A 1.55 kg gearmotor in our tracked robot is bolted up by its front face only. When the robot drops off a step, the motor's weight wrenches that joint. Please design a support further back; allow ten times gravity, about 150 N.

From the motor's axis:
- The gearhead is a plain cylinder, 58 mm across. The motor behind it is 56 mm.
- A flat machined bed lies 31 mm below. Two M6 screws come up through it, 27 mm either side of the axis, and reach 9 mm above it.
- A turning shaft of 28 mm runs parallel, 51 mm away on one side at the same height.
- The lid is 57 mm above.

The support must slip on from the motor's rear end. It sits dry inside a sealed hull. Quantity: 40 a year.

A closed ring with flat feet does the job in one piece, and it is milled from 10 mm flat bar in 6061.

The bore is 58.1 mm: 0.05 mm of play all round. That lets the collar slide over the motor and along the gearhead, yet it catches the motor as soon as it starts to swing. A tight clamp would fight the front bracket over alignment.

The outline is 68 mm wide. On the shaft's side, 51 − 14 − 34 leaves 3 mm of air. The ring is about 5 mm thick at the sides and top. Under the bore only 2 mm remains, but the bed lies right below it. The M6 threads sit in the two lower corners, where the material is deepest, and stop short of the bore. The upper corners are rounded to 14 mm.

The model, in FreeCAD:

```python
"""Flipper motor collar. Steadies the gearhead against shocks, 44 to 54 mm behind its front face"""

import FreeCAD as App
import Part
from FreeCAD import Vector

SIDES = (-1, 1)  # left, right
PITCH = {2.5: 0.45, 3: 0.5, 4: 0.7, 5: 0.8, 6: 1, 8: 1.25}
LEAD_IN = 0.5
PLAY = 0.05
AXLE_Z = 94
HULL_BED = 63
FLIPPER_MOTOR_D = 58
FLIPPER_GEARS_BRACKET = 10
COLLAR_HALF = 34
COLLAR_FEET = 27


def drilled(shape, places, d, depth, way):
    """Drills from each place, along the direction way."""
    return shape.cut([Part.makeCylinder(d / 2, depth, place, way) for place in places])


def seat(shape, place, d, depth, lead=LEAD_IN):
    """A bore with a lead-in."""
    shape = drilled(shape, [place], d, depth, Vector(0, 0, -1))
    return shape.cut(Part.makeCone(d / 2 + lead, d / 2, lead, place, Vector(0, 0, -1)))


def tapped(shape, places, m, depth, way):
    """A blind thread, with its core hole two pitches deeper."""
    shape = drilled(shape, places, m, depth, way)
    core = round(m - PITCH[m] + 0.001, 2 if m < 3 else 1)
    return drilled(shape, places, core, depth + 2 * PITCH[m], way)


def motor_stand(half, feet):
    thick, low = FLIPPER_GEARS_BRACKET, HULL_BED - AXLE_Z
    stand = Part.makeBox(2 * half, half - low, thick, Vector(-half, low, 0))
    corners = [e for e in stand.Edges
               if abs(e.CenterOfMass.y - half) < 1e-6 and abs(e.CenterOfMass.z - thick / 2) < 1e-6]
    stand = stand.makeFillet(14, corners)
    places = [Vector(side * feet, low, thick / 2) for side in SIDES]
    return tapped(stand, places, 6, 10.5, Vector(0, 1, 0))


p = motor_stand(COLLAR_HALF, COLLAR_FEET)
p = seat(p, Vector(0, 0, FLIPPER_GEARS_BRACKET), FLIPPER_MOTOR_D + 2 * PLAY, FLIPPER_GEARS_BRACKET)

result = p.removeSplitter()
Part.show(result)
```
